- Job: take up the play between an alternator's rear hinge lug and the engine bracket, so that tightening the hinge bolt doesn't bend the lugs.
- Datum: the front face of the rear lug. The lug is aluminium, 15 mm thick, with a 22.00 mm bore.
- The front lug's face lies 106 mm ahead of the datum. The bracket's eye between them is 105 ± 0.5 mm long.
- A 1/2 in (12.7 mm) bolt passes through everything. Its washer presses from behind with up to 40 kN.
- The part must stay in the lug during shipping, yet move under a small part of the bolt's force.
- Engine bay: damp, salt, vibration.
- 30,000 a year.

The part has to travel up to 1.5 mm and then carry the whole bolt force. I make it 21 mm long in the 15 mm lug. With its front flush it stands 6 mm out behind, so after the longest travel 4.5 mm still keeps the washer off the lug.

It is 22.06 mm outside, 0.06 mm over the bore. A solid ring would be a hard press fit. A 1.5 mm slit along one side lets it spring: closing by 0.06 mm on diameter takes only 0.19 mm of the slit. The 13 mm bore closes with it and still clears the bolt by 0.24 mm.

The chamfered ends are the weakest section, with about 189 mm², so 40 kN gives 212 MPa. S355 steel carries that. It is turned from tube, slit on a mill and phosphated. The 0.5 mm chamfers lead it into the lug.

The model, in OpenSCAD:

```openscad
// Hinge bushing.

$fn = 96;

HINGE_D = 13;
BUSH_D = 22;
BUSH_FIT_D = 22.06;
BUSH_LENGTH = 21;
BUSH_SLIT = 1.5;

eps = 0.01;

module sleeve(bore, outside, length, edge) {
    ri = bore / 2;
    ro = outside / 2;
    rotate_extrude()
        polygon([
            [ri + edge, 0],
            [ro - edge, 0],
            [ro, edge],
            [ro, length - edge],
            [ro - edge, length],
            [ri + edge, length],
            [ri, length - edge],
            [ri, edge]
        ]);
}

// The slit lets it spring, so that the hinge bolt slides it without bending the lugs
module slit() {
    translate([0, -BUSH_SLIT / 2, -eps])
        cube([BUSH_D, BUSH_SLIT, BUSH_LENGTH + 2 * eps]);
}

difference() {
    sleeve(HINGE_D, BUSH_FIT_D, BUSH_LENGTH, 0.5);
    slit();
}
```
